One of four sliding jaws that close together on round or square bar from 3 to 40 mm, and open inside bores from 40 to 110 mm, this is number one of its set; 800 a year are needed, and it presses on the work with up to 6 kN among chips and coolant. From the chuck's back face, its guide is 17 mm wide with two ribs from 51.5 to 60 mm, 10 mm apart, and the chuck's front is at 63 mm. A flat spiral of 7 mm pitch drives it, with a ridge 3.4 mm wide from 43.8 to 47.35 mm, between radii of about 24 and 48.7 mm; when the gripping face stands 12 mm from the chuck's axis, the spiral's gaps are centred at 29.7, 36.7 and 43.7 mm, and the other three jaws find theirs a quarter pitch further on each time.

Teeth, guides and gripping faces all wear, while knocks call for a tough core. I mill the jaw from 16MnCr5 bar, case-harden it and grind it.

The nose narrows at 45° to a 2 mm tip, so four jaws can meet 1 mm from the axis and grip 3 mm bar. Two outward steps, 8.5 mm high, hold bores from 35 to 128 mm. Grooves across the gripping faces give them bite.

The jaw is 16.97 mm wide, and its side grooves are 8.53 mm high on 8.5 mm ribs. That 0.03 mm of play keeps it square.

The teeth are crescents, because the spiral's curve changes as the jaw travels: a back of 23 mm radius and a face of 49 mm clear every turn. They are 3.4 mm thick in the middle. With two sharing 6 kN at 2.1 mm from the root, bending is about 230 MPa.

The first tooth's position depends on the jaw's number, and dots on the jaw show it. This one has a single dot.

The model, in build123d:

```python
"""Jaw A. Heights (z) run from the chuck's back face; lengths (x) run outward from the gripping face, not from the chuck's axis."""

from math import pi
from build123d import *

CEILING_Z = 47.4
GUIDE_W = 17
RIB_GAP = 10
RIB_Z = 51.5
RIB_T = 8.5
JAW_ANGLES = (45, 135, 225, 315)
CLOSE_PLAY = 0.03
MARK_D = 2
MARK_PITCH = 3
JAW_MARK = 45
FLOOR_Z = 43.8
SPIRAL_R = 25.3
SPIRAL_PITCH = 7
RIDGE_FILLET = 0.5
JAW_L, JAW_W, JAW_TIP_W, JAW_OPEN = 51, GUIDE_W - CLOSE_PLAY, 2, 12
JAW_FILLET = 0.5  # in the guide grooves and at the roots of the teeth
STEP_Z, STEP_H, STEP_CHAMFER, RISER_R = 72, 8.5, 0.6, (37, 17.5)  # risers and gripping faces are ground as a set, under load in the mounted chuck
JAW_TOP_Z, JAW_SOLE_Z, TOOTH_Z = STEP_Z + 2 * STEP_H, CEILING_Z + JAW_FILLET, FLOOR_Z + RIDGE_FILLET
SERRATION_W, SERRATION_DEPTH, SERRATION_RISES = 1.2, 1, (0, 5.5)
BITE_Z = [JAW_TOP_Z - 6 * k for k in range(1, 5)]  # grooves across the gripping face
TOOTH_W, TOOTH_BACK_R, TOOTH_FACE_R = 3.4, 23, 49  # crescents that clear every turn of the spiral


def rounded(corners):
    """A polygon from (x, y) or (x, y, corner radius)."""
    with BuildSketch() as outline:
        Polygon(*[corner[:2] for corner in corners], align=None)
        for x, y, *radius in corners:
            if any(radius):
                fillet(outline.vertices().sort_by_distance((x, y, 0))[0], *radius)
    return outline.sketch


def turned(profile):
    """A solid of revolution about z from (diameter, z) or (diameter, z, corner radius)."""
    with BuildPart() as solid:
        with BuildSketch(Plane.XZ):
            add(rounded([(d / 2, *rest) for d, *rest in profile]))
        revolve(axis=Axis.Z)
    return solid.part


def ring(bore, outside, width):
    with BuildPart() as part:
        with BuildSketch():
            Circle(outside / 2)
            Circle(bore / 2, mode=Mode.SUBTRACT)
        extrude(amount=width)
    return part.part


def dots(number, place):
    """The row of dots that numbers a jaw or its guide."""
    return [(place * Pos(MARK_PITCH * (k - (number - 1) / 2))).position for k in range(number)]


DOT = [(0, 0), (MARK_D, 0), (0, -MARK_D / 2)]
JAW_NOSE = (JAW_W - JAW_TIP_W) / 2
JAW_SHUT, JAW_WEB, TOOTH_LINE = JAW_TIP_W / 2, RIB_GAP - 2 * JAW_FILLET, SPIRAL_PITCH / (2 * pi)
JAW_PLAN = [(0, JAW_TIP_W / 2), (0, -JAW_TIP_W / 2), (JAW_NOSE, -JAW_W / 2), (JAW_L, -JAW_W / 2), (JAW_L, JAW_W / 2), (JAW_NOSE, JAW_W / 2)]
JAW_DOTS = Pos(JAW_MARK, 0, STEP_Z) * Rot(0, 0, 90)


def jaw_teeth(number):
    """The middle of each whole tooth. Each jaw's first one lies a quarter pitch further out than the last jaw's, so they are fed in as numbered."""
    first = (SPIRAL_R + SPIRAL_PITCH * (JAW_ANGLES[0] / 360 + 0.5) - JAW_OPEN) % SPIRAL_PITCH + (number - 1) * SPIRAL_PITCH / 4
    return [first + k * SPIRAL_PITCH for k in range(int((JAW_L - TOOTH_W / 2 - first) / SPIRAL_PITCH) + 1)]


number = 1

with BuildSketch() as tooth:
    with Locations((TOOTH_W / 2 - TOOTH_BACK_R, TOOTH_LINE)):
        Circle(TOOTH_BACK_R)
    with Locations((-TOOTH_W / 2 - TOOTH_FACE_R, TOOTH_LINE)):
        Circle(TOOTH_FACE_R, mode=Mode.SUBTRACT)
with BuildPart() as jaw:
    with BuildSketch(Plane.XY.offset(JAW_SOLE_Z)):
        Polygon(*JAW_PLAN, align=None)
    extrude(amount=JAW_TOP_Z - JAW_SOLE_Z)
    with BuildSketch(Plane.XY.offset(TOOTH_Z)):
        with Locations(*[(x, 0) for x in jaw_teeth(number)]):
            add(tooth.sketch)
        Polygon(*JAW_PLAN, align=None, mode=Mode.INTERSECT)
    extrude(amount=JAW_SOLE_Z - TOOTH_Z)
    fillet(jaw.edges().filter_by(GeomType.CIRCLE).group_by(Axis.Z)[-1], JAW_FILLET)
    with BuildSketch(Plane.YZ):
        with Locations((0, RIB_Z + RIB_T / 2)), GridLocations(JAW_W + JAW_WEB, 0, 2, 1):
            RectangleRounded(JAW_W, RIB_T + CLOSE_PLAY, JAW_FILLET)
    extrude(amount=JAW_L, mode=Mode.SUBTRACT)
    for k, r in enumerate(RISER_R):
        with Locations((-JAW_SHUT, 0, STEP_Z + k * STEP_H)):
            add(turned([(2 * r, 0), (3 * JAW_L, 0), (3 * JAW_L, STEP_H), (2 * (r - STEP_CHAMFER), STEP_H), (2 * r, STEP_H - STEP_CHAMFER)]), mode=Mode.SUBTRACT)
            with Locations(*[(0, 0, rise) for rise in SERRATION_RISES]):
                add(ring(2 * (r - SERRATION_DEPTH), 3 * JAW_L, SERRATION_W), mode=Mode.SUBTRACT)
    chamfer(jaw.faces().sort_by(Axis.X)[-1].edges().sort_by(Axis.Z)[-1], STEP_CHAMFER)
    with Locations(*dots(number, JAW_DOTS)):
        add(turned(DOT), mode=Mode.SUBTRACT)
    with Locations(*[(0, 0, z + SERRATION_W / 2) for z in BITE_Z]):
        Box(2 * SERRATION_DEPTH, JAW_W, SERRATION_W, mode=Mode.SUBTRACT)

result = jaw.part
```
